Wanted: the rear end of a servo motor's housing, between rear bearing and encoder. The shaft's 11 mm tail passes through it. z is measured from the motor's mounting face, negative to the rear.

The frame ends at z = -100: outline 130 square with notched corners, recess 121 H7 and 6.5 deep, four M6 threads on a 135 circle from 59 degrees, one 3 mm pin at radius 65.5, 64.5 degrees, standing 2.4 proud. The bearing is 47 x 14 with its front face at z = -87; it must slide, pushed forward by a wave spring 2.5 high. It brings 580 N radial and 160 N axial. Winding links fill radii 33 to 55 as far back as z = -99.8.

The encoder's datum plane is z = -115.5. Its tether lands on two M3 at radius 31.5, at 0 and 180 degrees, its hub and screws reach 8.5 forward within radius 22, and an 80 bore cover closes over it with four M3 on an 87 circle from 45 degrees. Both joints are watertight. Yearly need: 12,000.

Bearing bore, frame spigot and cover spigot are turned on one A380 die casting, which keeps them in line and leaves the odd-shaped spaces to the die.

The bearing's hub stands forward into the motor, and the casting is cored round it to z = -100.5 at the web, so the winding's links pass beside the hub and the motor stays short. The bore is 47.02: the outer ring slides when the shaft grows. Behind it a floor 3 mm thick carries the spring and has a 16 mm hole for the shaft's tail.

On the encoder's side a well 48 across and 9 deep takes the hub and the screw heads. The deck around it is relieved by 1 mm, so the tether touches only its two pads and can flex. Both spigots have grooves for 1.5 mm cord. The rim is 4.5 thick and follows the frame's outline. Ribs tie hub to neck.

CAD program (build123d, mm):

```python
"""Rear shield."""

import math
from functools import cache
from build123d import *

def polar(radius, angle):
    return radius * math.cos(math.radians(angle)), radius * math.sin(math.radians(angle))


def lean(depth, angle):
    """How far a drafted wall moves over its depth."""
    return abs(depth) * math.tan(math.radians(angle))


def pattern(radius, count, start=0):
    return [polar(radius, start + 360 * k / count) for k in range(count)]


STOCK = 0.5  # on cast faces that are machined
DRAFT = 1.5
CORE_DRAFT = 3
LEAD_IN = 0.5
PITCH = {2: 0.4, 2.5: 0.45, 3: 0.5, 4: 0.7, 5: 0.8, 6: 1.0}
CLEARANCE = {2: 2.2, 2.5: 2.7, 3: 3.4, 4: 4.5, 6: 6.6}
FRAME_FRONT, FRAME_LENGTH = -12, 88
FRAME_REAR = FRAME_FRONT - FRAME_LENGTH
RIM_REAR = FRAME_REAR - 4.5
DECK = RIM_REAR - 11
SQUARE, CORNER_D = 130, 165
RIB = 3
REAR_BEARING = (20, 47, 14, 28.6)
REAR_SEAT = -87
MAIN_WAVE = (39, 46, 0.5, 4, 2.5)
SPRING_FLOOR = REAR_SEAT - REAR_BEARING[2] - MAIN_WAVE[4]
ARM = 83
WAIST_D = 129
TIE_PCD, TIE_ANGLE = 135, 59
TIE_SCREWS = pattern(TIE_PCD / 2, 4, TIE_ANGLE)
SPIGOT_D, SPIGOT_LENGTH, SPIGOT_WALL = 121, 6, 4  # H7/k6, line to line
CLOCK_PIN = polar(65.5, 64.5)
CLOCK_D = 3
CLOCK_PROUD = 2.4
CLOCK_HOLE = (CLOCK_D + 0.2, CLOCK_PROUD + 0.4)
GLAND_DEPTH = 1.2
GLAND_WIDTH = 2.15
GLAND_LAND = 1.5
NECK_OUTSIDE, NECK_WALL, DECK_T = 88, 3.5, 4
DECK_RELIEF, DECK_PAD = 1, 7  # the tether stands on two pads, clear of the deck
COVER_SCREWS, COVER_BOSS_D = pattern(43.5, 4, 45), 8.4
COVER_SPIGOT_D, COVER_SPIGOT_LENGTH, COVER_PLAY = 80, 5, 0.1
REAR_HUB_D, WELL_D, FLOOR_T, TAIL_HOLE_D = 55, 48, 3, 16
TETHER_SCREWS = pattern(31.5, 2)
BLIND_THREAD, BLIND_DRILL = 8, 9.5  # the blind M3 holes


def half_section(points):
    """A face through (radius, z) points, to be revolved about z."""
    with BuildSketch(Plane.XZ) as sketch:
        with BuildLine():
            Polyline(*points, close=True)
        make_face()
    return sketch.sketch


def cast_section(points, radius=0.6):
    """The same with its inside corners rounded, as a die leaves them."""
    turns = [(b[0] - a[0]) * (c[1] - b[1]) - (b[1] - a[1]) * (c[0] - b[0]) for a, b, c in zip([points[-1], *points], points, [*points[1:], points[0]])]
    sense = sum(a[0] * b[1] - b[0] * a[1] for a, b in zip(points, [*points[1:], points[0]]))
    inside = [p for p, turn in zip(points, turns) if turn * sense < 0]
    with BuildSketch(Plane.XZ) as sketch:
        with BuildLine():
            Polyline(*[p[:2] for p in points], close=True)
        make_face()
        for p in inside:
            fillet(sketch.vertices().sort_by_distance((*p[:2], 0))[0], p[2] if len(p) > 2 else radius)
    return sketch.sketch


def cross_outline(z, span=SQUARE):
    """Four arms round a waist: the outline that the frame and this rim share."""
    with BuildSketch(Plane.XY.offset(z)) as sketch:
        RectangleRounded(span, ARM, 1.5)
        RectangleRounded(ARM, span, 1.5)
        Circle(WAIST_D / 2)
    return sketch.sketch


def spigot_line(diameter, root, way, length, play=0):
    """A spigot with its O-ring groove, from the root to the tip."""
    r = (diameter - play) / 2
    floor, near, far = diameter / 2 - GLAND_DEPTH, root + way * GLAND_LAND, root + way * (GLAND_LAND + GLAND_WIDTH)
    tip = root + way * length
    return [(r, root), (r, near), (floor, near), (floor, far), (r, far), (r, tip - way * LEAD_IN), (r - LEAD_IN, tip)]


def tapped_hole(size, thread, drill, point=31):
    """A blind tapped hole that enters at z = 0 and runs down, ending in the drill's point."""
    core = (size - PITCH[size]) / 2
    with BuildPart() as hole:
        revolve(half_section([(0, 0), (size / 2, 0), (size / 2, -thread), (core, -thread), (core, -drill), (0, -drill - lean(core, point))]), Axis.Z)
    return hole.part


def clock_hole(z, way):
    """The blind hole in a shield's joint face that takes the frame's pin."""
    diameter, depth = CLOCK_HOLE
    with BuildPart() as hole:
        with Locations((*CLOCK_PIN, z + way * depth / 2)):
            Cylinder(diameter / 2, depth)
    return hole.part


REAR_HUB_END = REAR_SEAT + 0.5
REAR_BORE_R = REAR_BEARING[1] / 2 + 0.01  # the outer ring slides
REAR_SPIGOT = spigot_line(SPIGOT_D, FRAME_REAR, 1, SPIGOT_LENGTH)
COVER_SPIGOT = spigot_line(COVER_SPIGOT_D, DECK, -1, COVER_SPIGOT_LENGTH, COVER_PLAY)
REAR_BORE_LINE = [(REAR_BORE_R + LEAD_IN, REAR_HUB_END), (REAR_BORE_R, REAR_HUB_END - LEAD_IN), (REAR_BORE_R, SPRING_FLOOR), (TAIL_HOLE_D / 2 - 1, SPRING_FLOOR)]
DECK_LINE = [(COVER_SPIGOT_D / 2 - 3, DECK - COVER_SPIGOT_LENGTH), (COVER_SPIGOT_D / 2 - 3, DECK), (WELL_D / 2 - 1, DECK)]


@cache
def shield_casting():
    """The die casting, parted at the rim's front face."""
    front, deck, spigot_end = FRAME_REAR + STOCK, DECK - STOCK, FRAME_REAR + SPIGOT_LENGTH + STOCK
    cover_end, hub_end, floor = DECK - COVER_SPIGOT_LENGTH - STOCK, REAR_HUB_END + STOCK, SPRING_FLOOR - FLOOR_T
    spigot, room, neck, web = SPIGOT_D / 2 + STOCK, SPIGOT_D / 2 - SPIGOT_WALL, NECK_OUTSIDE / 2, RIM_REAR + 4
    ring, under, relief = COVER_SPIGOT_D / 2 + STOCK, DECK + DECK_T, DECK + DECK_RELIEF
    with BuildPart() as casting:
        extrude(cross_outline(front), amount=RIM_REAR - front, taper=2.5)
        fillet(casting.faces().sort_by(Axis.Z)[0].edges(), 0.8)
        # Neck with its four screw bosses; hub and both spigots
        revolve(cast_section([(0, hub_end), (spigot, hub_end), (spigot, spigot_end), (spigot + lean(SPIGOT_LENGTH, 2), front), (spigot + 1.5, front), (spigot + 1.5, RIM_REAR),
                              (neck + lean(deck - RIM_REAR, DRAFT), RIM_REAR), (neck, deck), (ring + lean(COVER_SPIGOT_LENGTH, 2.5), deck), (ring, cover_end), (0, cover_end)]), Axis.Z)
        with BuildSketch(Plane.XY.offset(RIM_REAR)):
            with Locations(*COVER_SCREWS):
                Circle(COVER_BOSS_D / 2 + lean(deck - RIM_REAR, DRAFT))
        extrude(amount=deck - RIM_REAR, taper=DRAFT)
        # Cored from the motor's side round the hub
        with BuildSketch(Plane.XZ) as hollow:
            with BuildLine():
                Polyline((REAR_HUB_D / 2, hub_end), (spigot + 1, hub_end), (spigot + 1, spigot_end), (room, spigot_end), (room - lean(spigot_end - web, CORE_DRAFT), web), (neck - NECK_WALL, web),
                         (neck - NECK_WALL - lean(under - web, CORE_DRAFT), under), (REAR_HUB_D / 2 + lean(under - hub_end, 2), under), close=True)
            make_face()
            fillet([v for v in hollow.vertices() if v.Y < FRAME_REAR], 1.5)
        revolve(axis=Axis.Z, mode=Mode.SUBTRACT)
        # Bearing pocket, shaft hole and the encoder's well
        bore, inner, far = REAR_BORE_R - 0.3, DECK_LINE[0][0] - 0.3, CORNER_D / 2
        revolve(cast_section([(far, hub_end), (bore, hub_end), (bore - lean(SPRING_FLOOR - hub_end, 2.3), SPRING_FLOOR + STOCK), (TAIL_HOLE_D / 2 + lean(FLOOR_T, 5), SPRING_FLOOR + STOCK),
                              (TAIL_HOLE_D / 2, floor), (WELL_D / 2 - lean(deck - floor, CORE_DRAFT), floor, 1.5), (WELL_D / 2, relief), (inner - lean(COVER_SPIGOT_LENGTH, 4.5), relief), (inner, cover_end), (far, cover_end)]),
                Axis.Z, mode=Mode.INTERSECT)
        # Ribs from hub to neck, and pads and bosses for the tether's screws
        with BuildSketch(Plane.XY.offset(relief)):
            with PolarLocations(TETHER_SCREWS[0][0] + 1.5, 2):
                RectangleRounded(DECK_PAD + 3, DECK_PAD, 1)
        extrude(amount=deck - relief, taper=5)
        with BuildSketch(Plane.XY.offset(under - 1)):
            with PolarLocations((REAR_HUB_D / 2 + neck - NECK_WALL) / 2, 6):
                Rectangle(neck - NECK_WALL - REAR_HUB_D / 2 + 4.4, RIB + 0.7)
        extrude(amount=web - under - 1, taper=CORE_DRAFT)
        with BuildSketch(Plane.XY.offset(under - 1)):
            with PolarLocations(TETHER_SCREWS[0][0] - 1.2, 2):
                RectangleRounded(10, 7, 2)
        extrude(amount=web - under + 0.5, taper=CORE_DRAFT)
    return casting.part


@cache
def make_rear_shield():
    with BuildPart() as shield:
        add(shield_casting())
        # Turned on both sides
        far, step, cast = CORNER_D / 2, NECK_OUTSIDE / 2, REAR_BORE_LINE[-1][0]
        revolve(half_section([*REAR_BORE_LINE[::-1], (step, REAR_HUB_END), (step, REAR_SPIGOT[-1][1]), *REAR_SPIGOT[::-1], (far, FRAME_REAR), (far, DECK), *COVER_SPIGOT, *DECK_LINE, (cast, DECK)]), Axis.Z, mode=Mode.INTERSECT)
        with Locations(*[(x, y, RIM_REAR) for x, y in TIE_SCREWS]):
            Hole(CLEARANCE[6] / 2)
        with Locations(*[Location((x, y, DECK), (180, 0, 0)) for x, y in COVER_SCREWS + TETHER_SCREWS]):
            add(tapped_hole(3, BLIND_THREAD, BLIND_DRILL), mode=Mode.SUBTRACT)
        add(clock_hole(FRAME_REAR, -1), mode=Mode.SUBTRACT)
    return shield.part


result = make_rear_shield()
```
